Under the beam of a clean-room robot hang a belt drive, its motor and loops of cable. They need one enclosure that a technician can take off downward.

Measure x from the beam's front, y from its centre line and depth from its lower edge.

- The beam is 331 mm long and 150 mm wide. Below its edge a skirt, set in 1 mm all round, reaches 12 mm down.
- The skirt has M4 threads at depth 6: at x 41, 126.5, 212 and 297.5 on each side, and at y ±48 in front.
- The motor and its plugs fill x 210 to 278, down to 108 mm.
- Moving cable loops hang from x 97 to 208, down to 115.5 mm.
- Nothing hangs low ahead of x 97.
- Two ribs start at the beam's rear face, so nothing may project behind it.
- Belt dust must stay inside. 200 a year.

One sheet can close all the sides, so I laser cut a single blank of 1 mm stainless 304 and fold it five times. It needs no paint that could flake in a clean room.

The bottom lies 127 mm under the beam's edge, which leaves over 10 mm below the lowest cable. Ahead of x 97 there is nothing low to cover, so the bottom rises as a nose at 30° to a short front wall. The back and both sides fold up from the bottom.

The sides join only the level bottom, along 226 mm. Their other edges meet the front, nose and back with 0.2 mm seams, and reliefs at the corners let the folds close. The walls go over the inset skirt, so their outside is flush with the beam and nothing projects behind. Ten 4.5 mm holes match the skirt's threads, all reached from outside.

Folded sheet alone would not keep the belt dust in. The seams are open below the skirt, and the reliefs leave a hole at each of the four lower corners, 8 mm long at the nose and 5 mm at the back, up to 3.5 mm high. So I close them with aluminium foil tape, 20 mm wide, stuck inside over every seam and relief on degreased sheet, half its width on each face. It runs on along the side folds, 10 mm past each relief. It ends 12 mm below the cover's top edge, just under the skirt, so the walls still slip over the skirt and the tape comes off with the cover.

Above the tape the skirt itself backs the seams, except at its corners: they are rounded to 2 mm, which leaves dust a way up to the seams. I ask the beam's designer to leave these four corners square; the cover has room for them.

The part in CadQuery (millimetres):

```python
"""Lower cover. One blank: bottom, sloped nose, front, back and two sides.

The origin lies on the centre line, 83 mm behind the beam's front and 127 mm below its lower edge; x runs to the rear and z up.
"""

import math
import cadquery as cq

BOTH = (1, -1)  # far side, near side
SHEET, BEND, SEAM = 1, 1, 0.2  # thickness, inner bend radius, gap at a seam
HALF = 75  # half the beam's width
INNER = HALF - SHEET
BEAM_FRONT = -83
BEAM_REAR = 248
BEAM_LOW = 127
COVER_KNEE, COVER_SLOPE = 56, 30
COVER_HEEL = BEAM_FRONT + COVER_KNEE / math.tan(math.radians(COVER_SLOPE))
COVER_SCREW_Z = 121
CLEARANCE = 4.5  # M4


def bent(plane, axis, origin, length, outer, inner):
    """A bent sheet, open at the top, between its outer and inner corners."""
    lower = f"|{axis} and (not >Z)"
    body = cq.Workplane(plane, origin=origin).polyline(outer).close().extrude(length).edges(lower).fillet(BEND + SHEET)
    space = cq.Workplane(plane, origin=origin).polyline(inner).close().extrude(length).edges(lower).fillet(BEND)
    return body.cut(space)


top, edge = BEAM_LOW - SEAM, HALF - BEND - SHEET
fold = (COVER_HEEL + 3, BEAM_REAR - 5)
section = [(BEAM_FRONT, top), (BEAM_FRONT, COVER_KNEE), (COVER_HEEL, 0), (BEAM_REAR, 0), (BEAM_REAR, top)]
inside = [
    (BEAM_FRONT + SHEET, top),
    (BEAM_FRONT + SHEET, COVER_KNEE + SHEET * math.tan(math.radians((90 - COVER_SLOPE) / 2))),
    (COVER_HEEL + SHEET * math.tan(math.radians(COVER_SLOPE / 2)), SHEET),
    (BEAM_REAR - SHEET, SHEET),
    (BEAM_REAR - SHEET, top),
]
cover = bent("XZ", "Y", (0, INNER - SEAM, 0), 2 * (INNER - SEAM), section, inside)

# corner reliefs; foil tape inside closes them and the seams
relief = (COVER_HEEL - 5, BEAM_REAR + 1)
cover = cover.cut(
    cq.Workplane("XY", origin=(0, 0, -1))
    .pushPoints([(sum(relief) / 2, s * (edge + HALF) / 2) for s in BOTH])
    .rect(relief[1] - relief[0], HALF - edge)
    .extrude(5)
)

cover = cover.union(
    bent("YZ", "X", (fold[0], 0, 0), fold[1] - fold[0],
         [(-HALF, 10), (-HALF, 0), (HALF, 0), (HALF, 10)],
         [(-INNER, 10), (-INNER, SHEET), (INNER, SHEET), (INNER, 10)])
)

rise = BEND + SHEET + 1.5
toe = COVER_HEEL - rise / math.tan(math.radians(COVER_SLOPE))
for y in (HALF, -INNER):
    cover = cover.union(
        cq.Workplane("XZ", origin=(0, y, 0))
        .polyline([*section[:2], (toe, rise), (BEAM_REAR, rise), section[-1]])
        .close()
        .extrude(SHEET)
    )

# Lower cover screws, through both sides
cover = cover.cut(
    cq.Workplane("XZ")
    .pushPoints([(x, COVER_SCREW_Z) for x in (-42, 43.5, 129, 214.5)])
    .circle(CLEARANCE / 2)
    .extrude(HALF + 1, both=True)
)
# Lower cover end screws, through the front
cover = cover.cut(
    cq.Workplane("YZ", origin=(BEAM_FRONT, 0, 0))
    .pushPoints([(s * 48, COVER_SCREW_Z) for s in BOTH])
    .circle(CLEARANCE / 2)
    .extrude(SHEET)
)

result = cover
```
